- The bearing of a small steel lever that swings 4.8 degrees and back, two million times a year.
- Datum: the lever's face toward its bracket.
- Lever: 8.5 mm thick, with a reamed 6.00 mm hole.
- Bracket: a flat steel face 1.3 mm in front of the datum, 8 mm wide at the pivot.
- Pivot: a ground shoulder screw, 3.98 mm across. Its shoulder is 10 mm long, measured from the bracket's face, and its head is 7 mm wide.
- The lever must turn freely with the screw tight, yet hardly rock: its jaw grips a tape 21 mm to one side, which puts a tilting moment of 0.35 N m on the bearing.
- Dry surroundings, at most a drop of oil.
- Yearly need: 40.

Tilt is the main load here, so the bearing should be as long as the place allows. The bush fills the lever's 8.5 mm, stands 0.1 mm proud of it and adds a 1.3 mm flange, 9.9 mm together. Over two thirds of that length, 0.35 N m becomes about 53 N near each end, which bronze on a ground pin carries easily.

The flange, 8 mm across, fills the gap to the bracket and keeps steel from rubbing on steel there. The screw's shoulder is 10 mm long, so 0.1 mm of end play remains when it is tight.

At the screw's head a bush that ended flush with the lever would let the 7 mm head rub on a ring of the lever's steel, 0.5 mm wide, round the 6 mm hole. So the part behind the flange is 8.6 mm long, 0.1 mm more than the lever is thick, and the head meets bronze first.

I turn it from phosphor bronze, which runs on little oil. The outside is 0.03 mm over the lever's hole for a press fit. The bore is made 4.02 and closes toward 4.00 when pressed in, which leaves about 0.02 mm on the screw. Lead-ins of 0.3 mm at the pressed end help it start straight and let the screw enter.

The model, in CadQuery:

```python
"""Pivot bush."""

import cadquery as cq

LEAD_IN = 0.3
PRESS = 0.03
RUN = 0.02  # the play of a ground shaft or pin
LEVER_T = 8.5
BUSH_D, BUSH_BORE, BUSH_FLANGE_D, BUSH_FLANGE_T = 6, 4, 8, 1.3
BUSH_L = LEVER_T + 0.1  # behind the flange; it stands proud, so that the screw's head meets bronze

flange = cq.Workplane("XY").circle(BUSH_FLANGE_D / 2).extrude(-BUSH_FLANGE_T)

bush = (
    cq.Workplane("XY")
    .circle((BUSH_D + PRESS) / 2)
    .extrude(BUSH_L)
    .union(flange)
    .faces(">Z")
    .workplane(origin=(0, 0, 0))
    .hole(BUSH_BORE + RUN)  # it closes to size when pressed in
    .faces(">Z")
    .edges()
    .chamfer(LEAD_IN)
)

result = bush
```
